This part keeps a motor's front bearing in its housing. The bearing is 72 mm outside, and its outer ring's face runs inward to about 60 mm, with a 1 mm chamfer at the outside. That face is flush with the housing's hub face, which is flat out to 104 mm.

The hub has four M5 tapped holes on an 86 mm circle, at 45° to the housing's main axes. A 43 mm shaft turns through the middle. The bearing's other side rests on a shoulder, so only pull toward the motor matters. The rotor weighs about 7 kg; allow 400 N for handling shocks. The place is dry and warm. Quantity: 2,000 a year.

With the ring and the hub flush, a flat plate does the job and needs no machined step. It is laser-cut from 3 mm S235 sheet, tumbled to take off the burrs, and zinc-plated.

The bore is 64 mm. That covers the bearing's outer ring by 4 mm all round, 3 mm of it inside the chamfer, and leaves more than 10 mm to the turning shaft. The outside is 102 mm, just within the hub's face.

Four 5.5 mm holes on the 86 mm circle take the M5 screws. The load acts about 9.5 mm inside the screw circle. Only the four screws hold the plate, so it bends most midway between them: there 400 N puts about 910 N mm on the 19 mm wide ring, or roughly 32 MPa. S235 yields at 235 MPa, so 3 mm is ample.

The part in build123d (millimetres):

```python
"""Bearing retainer."""

from build123d import *

RETAINER_D, RETAINER_BORE, RETAINER_T, RETAINER_PCD, RETAINER_HOLE = 102, 64, 3, 86, 5.5


def ring_plate(bore, outside, pcd, count, hole, start=0):
    with BuildSketch() as sketch:
        Circle(outside / 2)
        if bore:
            Circle(bore / 2, mode=Mode.SUBTRACT)
        with PolarLocations(pcd / 2, count, start):
            Circle(hole / 2, mode=Mode.SUBTRACT)
    return sketch.sketch


with BuildPart() as retainer:
    extrude(ring_plate(RETAINER_BORE, RETAINER_D, RETAINER_PCD, 4, RETAINER_HOLE, 45), RETAINER_T)

result = retainer.part
```
